Copper conductors in a 1000 A panelboard are bolted to moulded glass-polyester supports. Each bolt needs a metal thread, moulded into the top of a pillar. Datum: the pillar's top face.
- The copper's underside, with a 14.3 mm bolt hole, lies 14 mm above the datum. The bolt's clamping force must not pass through the moulding.
- An M12 bolt, tightened to 70 N m, reaches 19.6 mm below the copper.
- The pillar is 34 mm across at the top and solid for 22 mm down.
- A brace, 12.7 mm thick with a 28.4 mm hole, surrounds the part above the datum, with up to 0.76 mm of paper on it. In a 65 kA fault the brace pushes sideways with up to 3.7 kN.
- It must neither turn nor pull out of the moulding.
- Alternating current of 1000 A flows alongside.
- 20,000 a year.

Clamping a moulding under a bolt would let the joint slacken as the plastic creeps. So the insert's head stands 14 mm proud, and copper bears on brass. Brace and paper take up to 13.5 mm of that height and stay unclamped.

The bolt pulls 70 / (0.2 × 0.012) = 29 kN. On the 28 mm head, less its broken edge and the conductor's 14.3 mm hole, that is 29,000 / 421 = 69 MPa. The head fits the brace's hole with 0.2 mm all round, and the brace's push is 3700 / (28 × 12.7) = 10 MPa.

The 20 mm shank goes 16 mm deep, which leaves 7 mm of moulding round it and 6 mm beneath. A knurl stops it turning, and a groove 4 mm wide and 2 mm deep locks it against pulling out.

C360 brass turns quickly, which counts at 20,000 a year. It isn't magnetic either, so the current beside it doesn't heat it as it would steel. The M12 bore is blind. If it ran right through, its lower end would open into the 6 mm of moulding beneath, so compound would be pressed up into the thread and could block the bolt. It is drilled 10.2 mm to a depth of 25 mm from the head's top, with full thread for 21 mm. That takes the bolt's 19.6 mm, leaves 4 mm for the lead of a bottoming tap, and keeps about 2 mm of brass under the drill's point.

The part in FreeCAD (millimetres):

```python
"""Base insert."""

import FreeCAD as App
import Part
from FreeCAD import Vector

EDGE_BREAK = 0.4
INSERT_D, INSERT_L, INSERT_HEAD_D, INSERT_HEAD_H, INSERT_THREAD = 20, 16, 28, 14, 12
INSERT_GROOVE_D, INSERT_GROOVE_W, INSERT_GROOVE_Z = 16, 4, -8
INSERT_DRILL, INSERT_DRILL_DEPTH, INSERT_THREAD_DEPTH = 10.2, 25, 21  # depths from the head's top
DRILL_POINT = 0.3  # length of a 118 degree point, in diameters


def turned(*profile):
    """A body of revolution about z from (radius, height) corners."""
    points = [Vector(radius, 0, height) for radius, height in profile]
    face = Part.Face(Part.makePolygon(points + points[:1]))
    return face.revolve(Vector(0, 0, 0), Vector(0, 0, 1), 360)


def insert_blank():
    """The head stands proud of the moulding as the nut under the copper. A groove and a knurl anchor the shank."""
    r, core, head, groove_end = INSERT_D / 2, INSERT_GROOVE_D / 2, INSERT_HEAD_D / 2, INSERT_GROOVE_Z - INSERT_GROOVE_W
    # The knurl is drawn smooth
    return turned((0, -INSERT_L), (r - EDGE_BREAK, -INSERT_L), (r, EDGE_BREAK - INSERT_L), (r, groove_end), (core, groove_end), (core, INSERT_GROOVE_Z),
                  (r, INSERT_GROOVE_Z), (r, 0), (head, 0), (head, INSERT_HEAD_H - EDGE_BREAK), (head - EDGE_BREAK, INSERT_HEAD_H), (0, INSERT_HEAD_H))


# Blind, so that no moulding compound reaches the thread
drill_end, thread_end = INSERT_HEAD_H - INSERT_DRILL_DEPTH, INSERT_HEAD_H - INSERT_THREAD_DEPTH
hole = turned((0, drill_end - DRILL_POINT * INSERT_DRILL), (INSERT_DRILL / 2, drill_end), (INSERT_DRILL / 2, thread_end),
              (INSERT_THREAD / 2, thread_end), (INSERT_THREAD / 2, INSERT_HEAD_H + 1), (0, INSERT_HEAD_H + 1))

result = insert_blank().cut(hole)
Part.show(result)
```
